A robot's tool shaft leaves its platform downward, straight into the wash. This part surrounds the shaft and holds its seals.

Datum: the platform's flat underside. Depths run downward.

- Platform: a 48 mm recess, 2.3 mm deep, centred on the shaft. Six 4.3 mm holes on a 55 mm circle, with M4 screws reaching 7 mm below the face. An O-ring of 61 x 1.5 mm lies in the platform.
- Shaft: 32 mm across down to 5.5 mm, a 31 mm flange with screw heads down to 11.5 mm, then a 15 mm journal. It turns at up to 143 rpm.
- Lip seals: 32 x 42 x 5 and 15 x 24 x 5 mm, with room for grease between them.
- The turning tool cover begins at 22.3 mm.
- Hosed from below with detergent, above food. 150 a year.

Everything here is round about one axis, so I turn it from 6061, drill the threads and paint the outside. The spigot, the flat rim beside it, the bores and the threads are masked: a coat of only 0.05 mm would bring the spigot to 48.06 mm, too large for its recess.

A spigot of 47.96 mm, 2 mm high, centres both seals on the shaft. The body is 66 mm across, which covers the 61 mm O-ring with a flat rim. It is 21.5 mm high and so stays 0.8 mm clear of the turning cover. A 6.5 mm chamfer round the bottom sheds water.

The large seal sits at the top in a 42 mm bore. Below it a 35 mm chamber gives the shaft's flange 2 mm all round and its screw heads 2 mm beneath, and holds the grease. A 2.5 mm web closes the chamber. The small seal is pressed against that web from below, in its 24 mm bore. Both bores have lead-ins.

The six M4 threads are blind, 9 mm deep, so no water reaches the screws from outside.

The part in build123d (millimetres):

```python
"""Seal housing."""

import math
from build123d import *

PITCH = {3: 0.5, 4: 0.7, 5: 0.8, 6: 1, 8: 1.25, 10: 1.5, 12: 1.75}
TAP_DRILL = {3: 2.5, 4: 3.3, 5: 4.2, 6: 5, 8: 6.8, 10: 8.5, 12: 10.2}
DEPTH = {"reducer": 20, "ring": 6.2, "eyebolt": 20, "lid": 10, "small": 7, "motor": 18, "cover": 11, "plug": 15,
         "arm screw": 12, "stud": 16, "cap stud": 13.5, "pillar": 10, "earth": 10, "housing": 9, "clamp": 9, "stop": 11,
         "hood": 9}  # of blind threads
LEAD_IN = 0.5
PLAY = 0.04
SPACER_D = 32
JOURNAL_D = 15
HOUSING_D, HOUSING_H, HOUSING_CHAMFER, HOUSING_PCD, HOUSING_ROOM = 66, 21.5, 6.5, 55, (35, 13.5)
LARGE_SEAL, SMALL_SEAL = (SPACER_D, 42, 5), (JOURNAL_D, 24, 5)
HOUSING_SPIGOT = (48, 2)


def polar(r, angle):
    return r * math.cos(math.radians(angle)), r * math.sin(math.radians(angle))


def circle_of(pcd, count, start=0):
    return [polar(pcd / 2, start + 360 * k / count) for k in range(count)]


def half_section(*points):
    """The outline (radius, z) of a round piece, ready to revolve."""
    with BuildSketch(Plane.XZ) as sketch:
        with BuildLine():
            Polyline(*points, close=True)
        make_face()
    return sketch.sketch


def disc(d, z0, z1, at=((0, 0),), plane=Plane.XY, mode=Mode.ADD):
    """Adds round stock between two levels of a plane."""
    with Locations(*[plane.location * Pos(x, y, (z0 + z1) / 2) for x, y in at]):
        Cylinder(d / 2, abs(z1 - z0), mode=mode)


def bore(d, z0, z1, at=((0, 0),), plane=Plane.XY):
    disc(d, z0, z1, at, plane, Mode.SUBTRACT)


def drill_depth(m, thread):
    return thread + 3 * PITCH[m]


def tapped(m, z0, z1, at, plane=Plane.XY):
    """Blind threads from z0 to z1, with the drilled hole that runs on behind them."""
    bore(m, z0, z1, at, plane)
    bore(TAP_DRILL[m], z0, z0 + math.copysign(drill_depth(m, abs(z1 - z0)), z1 - z0), at, plane)


HOUSING_BOLTS = circle_of(HOUSING_PCD, 6, 30)
SMALL_SEAL_Z = SMALL_SEAL[2] + LEAD_IN - HOUSING_H


def housing_bore():
    """Radius and z of the seal housing's inside, from its top face down. Both seals' lips face the wash water; the room between holds grease."""
    large, room, small = LARGE_SEAL[1] / 2, HOUSING_ROOM[0] / 2, SMALL_SEAL[1] / 2
    top, web = HOUSING_SPIGOT[1], JOURNAL_D / 2 + 0.5
    return [(large + LEAD_IN, top), (large, top - 3 * LEAD_IN), (large, -LARGE_SEAL[2]), (room, -LARGE_SEAL[2]), (room, -HOUSING_ROOM[1]),
            (web, -HOUSING_ROOM[1]), (web, SMALL_SEAL_Z), (small, SMALL_SEAL_Z), (small, LEAD_IN - HOUSING_H), (small + LEAD_IN, -HOUSING_H)]


def housing_spigot():
    """Radius and z from the top of the spigot out to the rim."""
    r, top = (HOUSING_SPIGOT[0] - PLAY) / 2, HOUSING_SPIGOT[1]
    return [(r - LEAD_IN, top), (r, top - LEAD_IN), (r, 0), (HOUSING_D / 2, 0)]


r = HOUSING_D / 2
with BuildPart() as part:
    revolve(half_section(*housing_bore(), (r - HOUSING_CHAMFER, -HOUSING_H), (r, HOUSING_CHAMFER - HOUSING_H), *housing_spigot()[::-1]), Axis.Z)
    tapped(4, 0, -DEPTH["housing"], HOUSING_BOLTS)

result = part.part
```
